A fan on soft rubber mounts blows up through a sheet-metal deck into a filter box. Design the seal between the fan's outlet flange and the deck's underside.

From the middle of the outlet: the openings in flange and deck are both 70 x 160 mm, and the flange is 90 x 180 mm outside. On one long side a rim hangs down from the deck, 9.6 mm beyond the flange.

The fan is slid in sideways with 11.35 mm between flange and deck, and the seal must not rub then. Next it is raised by 6.35 mm, which leaves 5 mm. Under load it settles until the gap is about 7 mm. It may sway sideways by an estimated 7 mm, to be tested.

Pressure inside is below 800 Pa. At the running gap the seal may push the fan down with 100 N at most. Quantity: 600 a year.

Sealing has to come from a soft, thick frame, because the gap changes from 11.35 to 5 to 7 mm and the fan must stay free to move. I take closed-cell foam 10 mm thick. It passes under the deck with 1.35 mm to spare while the fan slides in, and at the running gap of 7 mm it is still squeezed by 3 mm, or 30%.

The frame follows the flange, 90 x 180 mm outside and 70 x 160 mm inside, so its rim is 10 mm wide. If the fan sways by 7 mm, 3 mm of rim still covers the edge of the deck's opening.

A soft grade of 15 kPa pushes with 0.015 N/mm2 x 5000 mm2 = 75 N, under the limit, yet presses far harder than the air's 0.8 kPa. A steel-rule die cuts the flat shape from sheet in one stroke. It is glued to the flange, so it goes in and out with the fan.

CAD program (build123d, mm):

```python
"""Outlet gasket. Soft foam of 15 kPa, drawn free. It passes under the deck untouched, and is squeezed when the fan is raised onto its packers."""

from build123d import *

SCROLL_W = 160
SCROLL_OUT = 142
OUTLET_IN = 72
OUTLET_RIM = 10
OUTLET_FREE = 10
OUTLET_RADII = (2, 4)


def slab(plane, width, height, t, r=0, at=(0, 0), mode=Mode.ADD):
    """A rectangle with round corners, raised from a plane or cut into it."""
    with BuildSketch(plane) as outline:
        with Locations(at):
            RectangleRounded(width, height, r) if r else Rectangle(width, height)
    extrude(outline.sketch, t, dir=plane.z_dir, mode=mode)


def outlet_frame(t):
    slab(Plane.XY, SCROLL_OUT - OUTLET_IN + 2 * OUTLET_RIM, SCROLL_W + 2 * OUTLET_RIM, t, OUTLET_RADII[1])
    slab(Plane.XY, SCROLL_OUT - OUTLET_IN, SCROLL_W, t, OUTLET_RADII[0], mode=Mode.SUBTRACT)


with BuildPart() as gasket:
    outlet_frame(OUTLET_FREE)

result = gasket.part
```
